The head closes the air can of a bicycle rear shock and bolts it to the frame. 20,000 a year.

Datum: shock axis X, zero at the mouth, positive to the frame; frame bolt along Z.
- Air can: M44 x 1, 5 mm long; sealed 42.1 mm spigot to X 10.2.
- Shaft: M11 x 0.75 to X 12.8; 16 mm flange at X 6 on an 11 x 1 O-ring.
- Frame bush: 14 x 12.7 mm, at X 39.
- Finger wheel: 20 mm, at X 19; 6.2 mm wide at the hub, 5.4 mm from 8.8 mm diameter outward, bevelled from 16.6 mm diameter to 3 mm at the rim. A 6 mm needle ends in it, and a 2.9 mm rod goes on to X 24.7 and slides up to 1.35 mm further.
- Spindle: 6.95 mm, from the -Y side at X 27.5; its inner pin sweeps 5.6 mm, to Y 1.7. M3 stop screw at Y -7.
- Ball detents: M4 along Y at X 19; M5 x 0.5 along X at Y -12.
- Valve: M7 x 0.5, 11.5 mm flange on a 7 x 1 O-ring, centred at (20.5, -17.4, 10.2), leaning 30 degrees from Z to -Y; feeds the can.
- Load: 10 kN along X, 90 bar.

One piece has to carry 10 kN from the air spring to the frame and still hold two controls and a valve. I forge it in 6061-T6, then turn, mill, drill and anodise it.

A 47.5 mm collar takes the can. Behind it stands a flat block 13 mm thick, just over the bush's length. The wheel sits in a through slot 6.5 mm wide, so its hub has 0.15 mm each side, and it shows 3.5 mm on both faces for a finger. The slot is the weak place: the load goes round its ends, where 4.7 mm of wall is left on one side. I give it round ends, which the wheel's bevelled rim clears.

The spindle's full 7 mm bore stops at Y -3.5. Only a 5.8 mm pocket for the pin goes on under the eye, which leaves 1.6 mm of wall to the bush hole.

The shaft's boss ends at X 6, clear of the tool that cuts the can's thread. A 2 mm drilling parallel to the axis joins the valve hole to the can.

CAD program (FreeCAD, mm):

```python
"""Head."""

import FreeCAD as App
import Part
from FreeCAD import Vector
from math import cos, radians, sin, tan

EYES = 165
EYE_W, EYE_BORE, EYE_CHAMFER = 13, 14, 0.5
DRAFT = 3
SLOPE = tan(radians(DRAFT))
CAN_THREAD = (44, 1)
SHAFT_THREAD = (11, 0.75)
NEEDLE_THREAD = (6, 0.5)
STEM_THREAD = (7, 0.5)
DETENT_THREAD = (5, 0.5)
M3 = (3, 0.5)
M4 = (4, 0.7)
HEAD_X, COLLAR_D, COLLAR_L, HEAD_FLOOR, SEAL_BORE = 126, 47.5, 13.2, 10.7, 42.2
HEAD_EYE, EYE_R, EDGE, COVE_R = EYES - HEAD_X, 10, 1, 2
CAN_THREAD_L, BOSS_END, BOSS_TAP, SHAFT_FLOOR = 5.1, 6, 13.6, 14.5  # the shaft's boss ends clear of the threading tool
ROOT_SEAT = (13.6, 0.75)  # diameter and depth, for the seal under the shaft's flange
COLLAR = [(0, COLLAR_D - 0.6), (0.3, COLLAR_D), (COLLAR_L - EDGE, COLLAR_D), (COLLAR_L + 0.4, COLLAR_D - 2 * EDGE - 0.8, 0.5),
          (COLLAR_L + EDGE + 0.8, COLLAR_D)]  # the back chamfer is a vee, which also nicks the valve boss
HEAD_MOUTH = [(0, 44.6), (0.3, CAN_THREAD[0]), (CAN_THREAD_L, CAN_THREAD[0]), (CAN_THREAD_L, 43), (6, 43), (7, SEAL_BORE),
              (HEAD_FLOOR, SEAL_BORE)]
HEAD_BOSS = [(HEAD_FLOOR, 16.9, 2), (BOSS_END, 16), (BOSS_END, 0)]
FAR_TANGENT = (HEAD_EYE + EYE_R * sin(radians(DRAFT)), EYE_R * cos(radians(DRAFT)))
NEAR_TANGENT = (HEAD_EYE + EYE_R * sin(radians(10)), -EYE_R * cos(radians(10)))
BLOCK = [(HEAD_FLOOR, 19), (12, 19), (15.5, 15.5, 5), (29, 14.7, 2.5), (30.9, 10.4, 3), FAR_TANGENT,  # (x, y[, radius])
         NEAR_TANGENT, (37.9, -10.3, 2.9), (37.9, -18.3, 3.5), (15, -19.5, 5), (12, -22.5), (HEAD_FLOOR, -22.5)]
WINDOW_AT, WINDOW_W, WINDOW_L = 19, 6.5, 21.2  # its end is close to the wheel, and guides the click ball
CAM_AT, CAM_BORE, CAM_FLOOR, SIDE_Y = 27.5, 7, -3.5, -19
CAM_POCKET = (5.8, 2)  # diameter and floor; only the crank pin's room lies under the eye
STOP_Y = -7  # stop screw under the head
DETENT_Y, DETENT_SEAT, DETENT_SPOT, DETENT_TAP, DETENT_DEPTH, DETENT_BORE, CLICK_TAP = -12, 38.3, 5.6, 5, 5.8, 3.2, 4.8
VALVE_AT, VALVE_TILT, VALVE_OFFSET, VALVE_RISE, VALVE_BOSS_R = 20.5, 30, 10, 17.5, 5.9
VALVE = (App.Placement(Vector(0, 0, 0), App.Rotation(Vector(1, 0, 0), VALVE_TILT))
         * App.Placement(Vector(VALVE_AT, -VALVE_OFFSET, VALVE_RISE), App.Rotation()))  # the face of the valve boss
VALVE_FOOT = [(COLLAR_L, -10, 3.2), (VALVE_AT + 5.7, -10.7, 5), (VALVE_AT + 5.7, -30)]  # its wall, seen from above
VALVE_TAP, VALVE_DEPTH, VALVE_SEAT, AIR_WAY = 4.2, 5, (9.6, 0.75), (2, 5.3)  # (diameter, depth)
NEEDLE_BORE = 2.95
NEEDLE_D = NEEDLE_THREAD[0]


def path(corners):
    """The edges through corners (x, y) or (x, y, radius); the two ends have no radius."""
    points = [Vector(c[0], c[1], 0) for c in corners]
    edges = []
    last = points[0]
    for i in range(1, len(corners) - 1):
        corner = points[i]
        if len(corners[i]) == 3:
            radius = corners[i][2]
            back = (points[i - 1] - corner).normalize()
            ahead = (points[i + 1] - corner).normalize()
            half = back.getAngle(ahead) / 2
            reach = radius / tan(half)
            start, end = corner + back * reach, corner + ahead * reach
            middle = corner + (back + ahead).normalize() * (radius / sin(half) - radius)
            edges += [Part.makeLine(last, start), Part.Arc(start, middle, end).toShape()]
            last = end
        else:
            edges.append(Part.makeLine(last, corner))
            last = corner
    edges.append(Part.makeLine(last, points[-1]))
    return edges


def outline(corners):
    """A face through corners (x, y) or (x, y, radius)."""
    return Part.Face(Part.Wire(path([*corners, corners[0]])))


def turn(corners):
    """Revolves corners (x, diameter[, radius]) about X."""
    profile = outline([(x, d / 2, *r) for x, d, *r in corners])
    return profile.revolve(Vector(0, 0, 0), Vector(1, 0, 0), 360)


def drill(at, into, d, depth, point=180):
    """The tool for a hole from a point, with the drill's point under its full depth."""
    tool = Part.makeCylinder(d / 2, depth, at, into)
    if point < 180:
        tip = d / 2 / tan(radians(point / 2))
        tool = tool.fuse(Part.makeCone(d / 2, 0, tip, at + into * depth, into))
    return tool


def core(thread):
    """The tap drill of a thread."""
    return round(20 * (thread[0] - thread[1])) / 20


def eye_hole(x):
    """The tool for the eye's bore, chamfered at both ends."""
    r, z = EYE_BORE / 2, EYE_W / 2
    corners = [(0, -z), (r + EYE_CHAMFER, -z), (r, EYE_CHAMFER - z),
               (r, z - EYE_CHAMFER), (r + EYE_CHAMFER, z), (0, z), (0, -z)]
    profile = Part.Face(Part.makePolygon([Vector(x + across, 0, up) for across, up in corners]))
    return profile.revolve(Vector(x, 0, 0), Vector(0, 0, 1), 360)


def leave_eye(rim, corner):
    """Where the line from a point on the eye's rim to a corner leaves the eye."""
    start = Vector(rim[0], rim[1], 0)
    way = (Vector(corner[0], corner[1], 0) - start).normalize()
    end = start + way * (2 * way.dot(Vector(HEAD_EYE, 0, 0) - start))
    return end.x, end.y


def head_block():
    """The flat block that carries the eye, with its edges bevelled."""
    near = BLOCK.index(NEAR_TANGENT)
    corners = BLOCK[near + 1:] + BLOCK[:near - 1]
    start = leave_eye(NEAR_TANGENT, corners[0])
    end = leave_eye(FAR_TANGENT, corners[-1])
    eye = Part.Arc(Vector(*end, 0), Vector(HEAD_EYE + EYE_R, 0, 0), Vector(*start, 0)).toShape()
    plan = Part.Face(Part.Wire(path([start, *corners, end]) + [eye]))
    plan.translate(Vector(0, 0, -EYE_W / 2))
    block = plan.extrude(Vector(0, 0, EYE_W))
    edges = [e for e in block.Edges if abs(e.CenterOfMass.z) > 1 and e.CenterOfMass.x > COLLAR_L - 0.9]
    return block.makeChamfer(EDGE, edges)


def valve_boss():
    """The raised boss of the air valve."""
    root = COLLAR_L - EDGE - VALVE_AT
    plan = outline([(root, 11), (VALVE_BOSS_R, 11), (VALVE_BOSS_R, SLOPE * VALVE_BOSS_R - VALVE_BOSS_R, VALVE_BOSS_R), (root, SLOPE * root - VALVE_BOSS_R)])
    wall = outline([(COLLAR_L - EDGE, -30), (COLLAR_L - EDGE, -5), (COLLAR_L, -5), *VALVE_FOOT])
    boss = plan.extrude(Vector(0, 0, -9))
    boss.Placement = VALVE
    return boss.common(wall.extrude(Vector(0, 0, 30)))


def head_shape():
    """Block, valve boss and the coves at their feet, before any hole."""
    block = head_block()
    shape = block
    for side, foot in ((1, VALVE_FOOT), (-1, [(COLLAR_L, -30)])):
        z = side * EYE_W / 2
        plan = outline([(60, -30), (60, 30), (COLLAR_L, 30), *foot])
        plan.translate(Vector(0, 0, z))
        room = plan.extrude(Vector(0, 0, side * 20))
        room = room.makeFillet(COVE_R, [e for e in room.Edges if abs(e.CenterOfMass.z - z) < 0.001])
        outer = max(block.Faces, key=lambda f: side * f.CenterOfMass.z)
        layer = outer.extrude(Vector(0, 0, side * COVE_R))
        shape = shape.fuse(layer.cut(room))
    return shape.fuse(valve_boss())


def window():
    """The tool for the wheel's window, a slot along Y."""
    r, y = WINDOW_W / 2, (WINDOW_L - WINDOW_W) / 2
    a, b = Vector(WINDOW_AT + r, -y, -20), Vector(WINDOW_AT + r, y, -20)
    c, d = Vector(WINDOW_AT - r, y, -20), Vector(WINDOW_AT - r, -y, -20)
    slot = Part.Wire([
        Part.makeLine(a, b),
        Part.Arc(b, Vector(WINDOW_AT, WINDOW_L / 2, -20), c).toShape(),
        Part.makeLine(c, d),
        Part.Arc(d, Vector(WINDOW_AT, -WINDOW_L / 2, -20), a).toShape(),
    ])
    return Part.Face(slot).extrude(Vector(0, 0, 40))


origin, along = Vector(0, 0, 0), Vector(1, 0, 0)
head = head_shape().fuse(Part.makeCylinder(COLLAR_D / 2 + 2, COLLAR_L, origin, along))
head = head.common(turn([(0, 0), *COLLAR, (60, COLLAR_D), (60, 0)]))
for tool in (
    turn(HEAD_MOUTH + HEAD_BOSS + [(0, 0)]),
    drill(Vector(BOSS_END, 0, 0), along, *ROOT_SEAT),
    drill(origin, along, SHAFT_THREAD[0], BOSS_TAP),
    drill(origin, along, core(SHAFT_THREAD), SHAFT_FLOOR),
    drill(origin, along, NEEDLE_D + 0.2, WINDOW_AT),
    drill(origin, along, NEEDLE_BORE + 0.2, CAM_AT - 1),
    eye_hole(HEAD_EYE),
    window(),
):
    head = head.cut(tool)

# cam spindle, its stop screw and its detent
head = head.cut(drill(Vector(CAM_AT, SIDE_Y - 5, 0), Vector(0, 1, 0), CAM_BORE + 1, 5.5))
for d, floor in ((CAM_BORE, CAM_FLOOR), CAM_POCKET):
    head = head.cut(drill(Vector(CAM_AT, SIDE_Y, 0), Vector(0, 1, 0), d, floor - SIDE_Y, 140))
head = head.cut(drill(Vector(CAM_AT, STOP_Y, -EYE_W), Vector(0, 0, 1), M3[0], EYE_W))
for way, size in ((1, (DETENT_SPOT, 15)), (-1, (DETENT_THREAD[0], DETENT_TAP)), (-1, (core(DETENT_THREAD), DETENT_DEPTH)),
                  (-1, (DETENT_BORE, DETENT_SEAT - CAM_AT))):
    head = head.cut(drill(Vector(DETENT_SEAT, DETENT_Y, 0), Vector(way, 0, 0), *size))

# detent of the wheel
for way, size in ((-1, (M4[0] + 1, 5)), (1, (M4[0], CLICK_TAP)), (1, (core(M4), 10))):
    head = head.cut(drill(Vector(WINDOW_AT, SIDE_Y, 0), Vector(0, way, 0), *size))

# valve seat, and the air way from it into the can
inward = VALVE.Rotation.multVec(Vector(0, 0, -1))
for tool in (
    drill(VALVE.Base, inward, *VALVE_SEAT),
    drill(VALVE.Base, inward, STEM_THREAD[0], VALVE_TAP),
    drill(VALVE.Base, inward, core(STEM_THREAD), VALVE_DEPTH, 118),
    drill(VALVE.multVec(Vector(-VALVE_AT, 0, -AIR_WAY[1])), along, AIR_WAY[0], VALVE_AT - 1),
):
    head = head.cut(tool)

result = head.removeSplitter()
Part.show(result)
```
